To set a gauge for a new type of armature, the operator slides two carriages along a rail and reads their places to a millimetre. We need the scale for that, one per gauge, 60 a year.

It goes on the rail's front face, which is 380 mm long and flat from the stone up to 23 mm. M3 threads are ready at 185 mm to each side of the rail's middle, 13 mm above the stone.

A lip on each carriage passes 1.5 mm in front of that face and hangs down to 15 mm above the stone. The lips travel out to 173 mm from the middle. Their inner edges are the pointers: they lie flush with the supports' faces and stay within 133 mm of the middle. The rail is wiped with oil daily, and copper dust settles on it.

Only 1.5 mm is free between rail and lips, so the scale is a strip of 0.5 mm stainless sheet, which leaves 1 mm. A laser cuts the outline and engraves the marks and figures; unlike print, they can't be wiped off with oil and dust.

The strip is 380 x 18 mm and covers the face from 4 to 22 mm above the stone. Its two 3.4 mm holes are at 185 mm, beyond the lips' 173 mm, because a screw head there would stand in their way.

The marks run every millimetre from 180 mm left of the middle to 170 mm right, which covers every place of the inner edges. The difference between two readings is the distance between the supports. Marks are 3 mm long, 5 mm at each half centimetre and 7 mm at each centimetre, so the millimetres within a centimetre can be counted at a glance. They are 0.15 mm wide, narrow against their 1 mm pitch.

The figures 0 to 35 stand under the centimetre marks. Without them, with the right carriage far out, the operator would have to count 31 centimetre marks for one reading. They are 4 mm high and lie from 9 to 13 mm above the stone, below the marks and the lips. Two digits are 5 mm wide, half the space from one centimetre mark to the next. The digits are made of straight bars 0.4 mm wide, so they need no font.

The part in build123d (millimetres):

```python
"""Scale. The origin is the middle of its back, 13 mm above the stone; y points up and z away from the rail."""

from build123d import *

Z = Vector(0, 0, 1)
LEFT, RIGHT = -1, 1
SIDES = (LEFT, RIGHT)
EDGE = 1
RAIL_L = 380
SCALE_H = 18
SCALE_T = 0.5
SCALE_SPAN = 350
SCALE_ZERO = -180
SCALE_SCREW_X = 185
FIGURE_Y = -2  # middle of the figures, 11 mm above the stone
DIGIT_PITCH = 3
DIGIT_BARS = [  # x and y from the digit's middle, width, height, and the digits that have this bar
    (0, 1.8, 2, 0.4, "02356789"),
    (0, 0, 2, 0.4, "2345689"),
    (0, -1.8, 2, 0.4, "0235689"),
    (-0.8, 0.9, 0.4, 2.2, "045689"),
    (0.8, 0.9, 0.4, 2.2, "0234789"),
    (-0.8, -0.9, 0.4, 2.2, "0268"),
    (0.8, -0.9, 0.4, 2.2, "03456789"),
    (0, 0, 0.4, 4, "1"),
]
CLEAR = {3: 3.4, 4: 4.5, 5: 5.5, 6: 6.6, 8: 9}
ON_BASE = (Align.CENTER, Align.CENTER, Align.MIN)


def facing(point, way, across=None):
    """The place at point whose z is way and whose x is across."""
    return Plane(origin=point, x_dir=across, z_dir=way).location


def both_ways(size):
    return (-size / 2, size / 2)


def block(xs, ys, zs, mode=Mode.ADD):
    with Locations(tuple(sum(span) / 2 for span in (xs, ys, zs))):
        Box(*(abs(span[1] - span[0]) for span in (xs, ys, zs)), mode=mode)


def boss(point, way, diameter, length, mode=Mode.ADD):
    with Locations(facing(point, way)):
        Cylinder(diameter / 2, length, align=ON_BASE, mode=mode)


def bore(point, way, diameter, depth):
    boss(point, way, diameter, depth, Mode.SUBTRACT)


def scale_ticks():
    """Place and length of each tick: millimetres, half centimetres and centimetres."""
    return [(SCALE_ZERO + mm, 3 if mm % 5 else 5 if mm % 10 else 7) for mm in range(SCALE_SPAN + 1)]


def scale_digits():
    """Place and digit, for the figure under each centimetre mark."""
    figures = [(SCALE_ZERO + 10 * cm, str(cm)) for cm in range(SCALE_SPAN // 10 + 1)]
    return [(x + (k - (len(figure) - 1) / 2) * DIGIT_PITCH, digit) for x, figure in figures for k, digit in enumerate(figure)]


with BuildPart() as strip:
    block(both_ways(RAIL_L), both_ways(SCALE_H), (0, SCALE_T))
    for side in SIDES:
        bore((side * SCALE_SCREW_X, 0, 0), Z, CLEAR[3], SCALE_T)
    with BuildSketch(Plane.XY.offset(SCALE_T)):
        for length in {length for _, length in scale_ticks()}:
            with Locations(*[(x, SCALE_H / 2 - EDGE - length / 2) for x, tick in scale_ticks() if tick == length]):
                Rectangle(0.15, length)
        for x, y, width, height, digits in DIGIT_BARS:
            with Locations(*[(middle + x, FIGURE_Y + y) for middle, digit in scale_digits() if digit in digits]):
                Rectangle(width, height)
    extrude(amount=-0.3, mode=Mode.SUBTRACT)

result = strip.part
```
